The camera lift of a sewer crawler swings on six identical pivots, and you are designing the pivot itself.

At each one an 8 mm thick link turns on a flanged polymer bush, 8 mm bore and 9 mm long, with its flange against the seat. The seat is an aluminium face that you may machine as you need, but only 12 mm deep, and you can reach it only from the link's side. The link must stay on, turn freely through 57 degrees and have about half a millimetre of end play.

In normal use each pivot carries up to 120 N across its axis, in the middle of the link, 5.1 mm from the seat. When the raised camera is struck, it is 700 N for a moment. Everything is wet with sewage. That makes 900 a year.

Access from one side only means a shoulder screw, turned from 303 stainless, with a 5 mm hexagon socket.

The shoulder is 7.97 mm, free in the bush, and stands 9.5 mm out: 9 for the bush and 0.5 of play. The 16 mm head keeps bush and link on. The shoulder also reaches 2.5 mm into a bore in the seat, so side load goes into that bore and not into the M6 thread. The thread ends 10.5 mm deep, within the 12 allowed, and a 4.6 mm neck gives it a run-out.

At the seat's face, 700 × 5.1 = 3.6 N·m bends the shoulder at about 72 MPa. The joint is the tighter spot. At 3 N·m the preload is about 2.5 kN, and the 8/6 mm ring under the shoulder starts to open at 3.9 N·m. A blow puts up to 5.3 there, so that case must be tested.

The part in build123d (millimetres):

```python
"""Pivot screw."""

from functools import cache
from math import radians, tan
from build123d import *

PITCH = {2: 0.4, 2.5: 0.45, 3: 0.5, 4: 0.7, 5: 0.8, 6: 1, 8: 1.25}  # ISO 261, coarse
DRILL_POINT = tan(radians(20)) / 2  # length of a 140 degree point, by the drill's diameter
SLIP = 0.03
LINK_T = 8
BUSH_FLANGE = 1
PIVOT_D = 8
PIVOT_HEAD = (16, 5)
PIVOT_SPIGOT = 2.5
PIVOT_THREAD = 10.5
PIVOT_PLAY = 0.5
UP = (0, 0, 1)


def section(*corners):
    """Half section of a turned piece from (diameter, z) corners; a third number chamfers that corner."""
    spots, points = [Vector(c[0] / 2, c[1]) for c in corners], []
    for k, corner in enumerate(corners):
        beside = (spots[k - 1], spots[(k + 1) % len(spots)])
        points += [spots[k] + (p - spots[k]).normalized() * corner[2] for p in beside] if len(corner) > 2 else [spots[k]]
    with BuildSketch(Plane.XZ) as sketch:
        Polygon(*points, align=None)
    return sketch.sketch


def sink(points, out, *corners):
    """Holes of one section, in a face that looks towards out."""
    with BuildPart() as tool:
        revolve(section((0, 0), *corners), Axis.Z)
    with Locations(*[Plane(p, z_dir=out) for p in points]):
        add(tool.part, mode=Mode.SUBTRACT)


def pocket(points, out, d, depth):
    """A blind hole that ends in the drill's point."""
    sink(points, out, (d, 0), (d, -depth), (0, -depth - d * DRILL_POINT))


PIVOT_SHOULDER, PIVOT_SOCKET = LINK_T + BUSH_FLANGE + PIVOT_PLAY, (5, 3.5)
PIVOT_RELIEF = PIVOT_SPIGOT + 1.5


def shoulder_screw(shoulder, spigot, thread, neck, relief, tip):
    """z = 0 is the face that it is screwed into; spigot, relief and tip end that far below it."""
    d, top = shoulder - SLIP, PIVOT_SHOULDER + PIVOT_HEAD[1]
    with BuildPart() as screw:
        revolve(section((0, -tip), (thread, -tip, 0.7 * PITCH[thread]), (thread, -relief), (neck, -relief), (neck, -spigot), (d, -spigot, 0.2),
                        (d, PIVOT_SHOULDER), (PIVOT_HEAD[0], PIVOT_SHOULDER), (PIVOT_HEAD[0], top, 0.8), (0, top)), Axis.Z)
        pocket([(0, 0, top)], UP, PIVOT_SOCKET[0], 4.5)
        with BuildSketch(Plane.XY.offset(top)):
            RegularPolygon(PIVOT_SOCKET[0] / 2, 6, major_radius=False)
        extrude(amount=-PIVOT_SOCKET[1], mode=Mode.SUBTRACT)
    return screw.part


@cache
def make_pivot_screw():
    return shoulder_screw(PIVOT_D, PIVOT_SPIGOT, 6, 4.6, PIVOT_RELIEF, PIVOT_THREAD)


result = make_pivot_screw()
```
